The lid closes a pneumatic actuator that opens a water valve with 6 bar air. Springs under the lid shut it.

Depths are from the can's rim, which is Ø91. The can has a mouth of Ø86 × 5, an M72 × 1.5 thread from 5 to 14 mm, and a Ø70 bore below. Air for the piston's underside enters a Ø4.5 hole in the ledge at 5 mm, 40 mm off the axis. The lid may stop at any angle, and that air must still get there. The Ø40 disc springs lie under a Ø42 shim whose top must be held at 9 mm. The same face stops the piston's Ø20 boss. Together they push up with 3.5 kN. The spring space needs a vent. Both air connections are G1/8. Outside is spray and garnet; 40 a year.

Since the thread can stop anywhere, air leaves the lid through an annular groove. The outer G1/8 port, 28 mm off the axis, meets a Ø3 cross hole into the thread's undercut. From there air spreads over the can's ledge to its hole. O-rings on the Ø69.9 pilot and the Ø85.9 spigot close this ring on both sides.

The spring room is Ø42.5 and its ceiling is at 9 mm, so one face sets the springs and stops the piston. A central G1/8 port vents it through a Ø4 hole. At full lift the Ø20 boss covers that hole, and air that leaks past the piston would be trapped above it and push the valve towards shut. So a slot 3 mm wide and 1 mm deep runs in the ceiling, through the hole and across the whole Ø42.5. The Ø42 shim leaves only 0.25 mm all round, so the cutter goes 1 mm into the room's wall at both ends to let air past the shim's edge.

Air in the ring adds π/4 × (86² − 70²) × 0.6 ≈ 1.2 kN, so the thread carries 4.7 kN. With about 4 mm engaged that is near 11 MPa, light for 6061. The lid is turned and anodised. Its Ø95 rim overhangs the can by 2 mm, so water drips off clear of the joint. Four Ø6 holes take a pin spanner.

The part in CadQuery (millimetres):

```python
"""Actuator lid."""

import cadquery as cq

EDGE = 0.5  # lead-in chamfer
GROOVE_W = 2
GROOVE_DEEP = 1.2
CAN_Z = 216
CAN_H = 66
CAN_BORE = 70
CAN_THREAD = 72
CAN_MOUTH_D = 86
LID_Z, LID_D, LID_T, LID_RIM_T, LID_TOP_D = CAN_Z + CAN_H, 95, 6, 4, 78
LID_PIN_R, LID_PIN_D, LID_PORT_R = 31, 6, 28
AIR_PORT_D = 9.73
AIR_PORT_DRILL = 8.8
AIR_PORT_DEEP = 7
LID_PILOT_L, LID_ROOM_D, LID_DUCT_DOWN = 21.5, 42.5, 6
LID_SLOT_W, LID_SLOT_DEEP, LID_SLOT_PAST = 3, 1, 1  # keeps the vent open when the piston's boss covers its hole
PISTON_Z = 243.5
PISTON_T = 8
DISC_STACK = 20.5
SPRING_SHIM = (30, 42, 1)  # DIN 988
SPRING_Z = PISTON_Z + PISTON_T


def corners(profile):
    """The (radius, height) points of a turned section, with its chamfers cut."""
    points = [cq.Vector(p[0] / 2, p[1]) for p in profile]
    out = []
    for k, (point, given) in enumerate(zip(points, profile)):
        if len(given) == 2:
            out.append(point)
        else:
            out += [point + (other - point).normalized() * given[2] for other in (points[k - 1], points[(k + 1) % len(points)])]
    return [(p.x, p.y) for p in out]


def groove(d, floor, start, end):
    return [(d, start), (floor, start), (floor, end), (d, end)]


def seal_groove(d, z):
    """For an O-ring at z in a shaft, listed upward."""
    return groove(d, d - 2 * GROOVE_DEEP, z - GROOVE_W / 2, z + GROOVE_W / 2)


LID_CEILING = SPRING_Z + DISC_STACK + SPRING_SHIM[2] - LID_Z
LID_PILOT_SEAL = 2.5 - LID_PILOT_L
ACTUATOR_LID = [
    (0, LID_CEILING), (LID_ROOM_D, LID_CEILING), (LID_ROOM_D, -LID_PILOT_L, EDGE), (CAN_BORE - 0.1, -LID_PILOT_L, EDGE),
    *seal_groove(CAN_BORE - 0.1, LID_PILOT_SEAL), (CAN_BORE - 0.1, -13), (CAN_THREAD, -12), *groove(CAN_THREAD, CAN_THREAD - 3, -8, -4)[:3],
    (CAN_MOUTH_D - 0.1, -4, 0.3), *seal_groove(CAN_MOUTH_D - 0.1, -2), (CAN_MOUTH_D - 0.1, 0), (LID_D, 0, 1), (LID_D, LID_RIM_T), (LID_TOP_D, LID_T), (0, LID_T)]
LID_PORTS = {(0, 0): AIR_PORT_DEEP + 2, (-LID_PORT_R, 0): LID_T + LID_DUCT_DOWN + 2}  # the spring room's vent and the air to open, with their depths

lid = (
    cq.Workplane("XZ")
    .polyline(corners(ACTUATOR_LID))
    .close()
    .revolve(360, (0, 0, 0), (0, 1, 0))
    .faces(">Z")
    .workplane(origin=(0, 0, LID_T))
    .polarArray(LID_PIN_R, 45, 360, 4)
    .hole(LID_PIN_D, 5)
)
for port, depth in LID_PORTS.items():
    lid = lid.pushPoints([port]).cboreHole(AIR_PORT_DRILL, AIR_PORT_D, AIR_PORT_DEEP, depth)
lid = lid.pushPoints([(0, 0)]).hole(4, LID_T - LID_CEILING)

duct = cq.Workplane("YZ", origin=(-(CAN_THREAD / 2 - 1.5), 0, -LID_DUCT_DOWN)).circle(3 / 2).extrude(5)
slot = (  # across the ceiling, and down the wall past the shim's edge
    cq.Workplane("XY", origin=(0, 0, LID_CEILING + LID_SLOT_DEEP))
    .slot2D(LID_ROOM_D + 2 * LID_SLOT_PAST, LID_SLOT_W, 90)
    .extrude(-LID_PILOT_L)
)

result = lid.cut(duct).cut(slot)
```
